On a pedestrian truck the brake must come on when the steering arm is upright or right down. An inductive switch rides on the arm and looks at the pivot. Give it a steel target that is there only between 10° and 78° from upright.

Datum: the pivot's axis and the inner face of the 15 mm steel lug that carries it. The lug has an 18 mm bore and reaches about 24 mm above and 28 mm ahead of it. The switch's round nose is 12 mm across, centred 9 mm from the lug's face. Its tip circles 40 mm from the axis, and it senses steel at up to 4 mm. A gas spring's side lies 19 mm from the lug's face. The arm has a stop at upright and another at 85° from it.

No load. 200 a year, painted with the lug.

The target is a sector of a ring about the pivot, welded to the lug's inner face. Its ends stand at 10° and 78° from upright, so the shape itself sets the driving range and nobody has to adjust it.

The outer radius is 38, which leaves 2 mm to the switch, half of what it can sense. Paint and play in the pivot fit within the rest. The inner radius is 13, 4 mm clear of the bore.

The thickness is 15 mm. The nose covers 3 to 15 mm from the lug, so the target fills its whole view, and 4 mm stays free to the gas spring.

Laser-cut S355 plate gives a clean edge at both ends. The switch turns over somewhere near each edge, so the exact angles want checking on the first arm. The lower stop is the tight one: at 85° the nose's middle is 7° past the target's end, 38 × sin 7° = 4.6 mm, so 1.4 mm of the nose still faces steel. If the brake doesn't come on there, cut that end back to 75°, which puts it 6.6 mm from the nose's middle and clear of the nose, as at upright.

CAD program (CadQuery, mm):

```python
"""Tiller cam. About the pivot. The tiller's switch sees it between the two driving angles; above and below them the brake is on"""

import math
import cadquery as cq

CAM_R = (13, 38)
CAM_T = 15
DRIVING_ANGLES = (10, 78)


def polar(radius, degrees, about=(0, 0)):
    return about[0] + radius * math.cos(math.radians(degrees)), about[1] + radius * math.sin(math.radians(degrees))


start, end = (90 + angle for angle in DRIVING_ANGLES)
middle = (start + end) / 2
inner, outer = CAM_R
cam = (
    cq.Workplane("XY")
    .moveTo(*polar(inner, start))
    .lineTo(*polar(outer, start))
    .threePointArc(polar(outer, middle), polar(outer, end))
    .lineTo(*polar(inner, end))
    .threePointArc(polar(inner, middle), polar(inner, start))
    .close()
    .extrude(CAM_T)
)

result = cam
```
